This ring joins a solid rubber tyre to the flat centre disc of a robot's drive wheel. Datum: the disc's inner face; outward is positive.
- Disc: 79.9 mm in diameter, 5 thick, with five 3.4 mm holes on a 71 mm circle. M3 × 10 cap screws with 3 mm heads come from outside.
- Tyre: 90.05 mm bore, 26 wide, from −18 to +8, bonded on.
- A fixed bearing housing, 52 mm in diameter, reaches into the wheel up to −5 and must never touch.
- Load: 150 N on the wheel, and 4 N m of peak drive torque.
- The tyre must run true with the disc.
- Indoor floors, sometimes damp; 40 pieces a year.

A ring with one inner web does it: the tyre sits outside, the disc bolts to the web, and the bearing housing has the space behind.

It is turned from thick-walled aluminium tube in two set-ups, which still cuts away nearly half the metal, but far less than solid bar would, and keeps the tyre's seat round.

- The 90 mm outside leaves 0.05 mm for adhesive in the tyre's bore.
- The 80 mm bore centres the disc with 0.1 mm of play, so the screws needn't locate it.
- The rim stands 8 mm past the datum: 5 for the disc and 3 for the screw heads, which end flush and protected.
- The web's 62 mm opening clears the housing by 5 mm all round. The screw circle lies midway between opening and bore, with at least 3 mm of metal on either side of each hole.
- The web is 6 mm thick, and the M3 screws reach 5 mm into it. Peak torque loads each with 4 ÷ 0.0355 ÷ 5 = 23 N.

The part in OpenSCAD (millimetres):

```openscad
// Rim. z = 0 is the face of the web that the wheel's centre lies on.

$fn = 192;

LEAD_IN = 0.5;
WHEEL_W = 26;
SPOKES = 5;
RIM_D = 90;
RIM_BORE = 80;
RIM_WEB_D = 62;
RIM_WEB_T = 6;
RIM_DISH = 8;
RIM_PCD = 71;

eps = 0.01;
inner = RIM_DISH - WHEEL_W;

// Places children evenly on a pitch circle.
module circle_of(diameter, count, start = 0) {
    for (k = [0 : count - 1])
        rotate(start + 360 * k / count)
            translate([diameter / 2, 0, 0])
                children();
}

// Half the section of the rim, as radius and height.
module half_section() {
    polygon([
        [RIM_BORE / 2 + LEAD_IN, inner],
        [RIM_D / 2 - LEAD_IN, inner],
        [RIM_D / 2, inner + LEAD_IN],
        [RIM_D / 2, RIM_DISH - LEAD_IN],
        [RIM_D / 2 - LEAD_IN, RIM_DISH],
        [RIM_BORE / 2 + LEAD_IN, RIM_DISH],
        [RIM_BORE / 2, RIM_DISH - LEAD_IN],
        [RIM_BORE / 2, 0],
        [RIM_WEB_D / 2, 0],
        [RIM_WEB_D / 2, -RIM_WEB_T],
        [RIM_BORE / 2, -RIM_WEB_T],
        [RIM_BORE / 2, inner + LEAD_IN]
    ]);
}

module rim() {
    difference() {
        rotate_extrude()
            half_section();
        circle_of(RIM_PCD, SPOKES, 90)
            translate([0, 0, -RIM_WEB_T - eps])
                cylinder(r = 1.5, h = RIM_WEB_T + 2 * eps);
    }
}

rim();
```
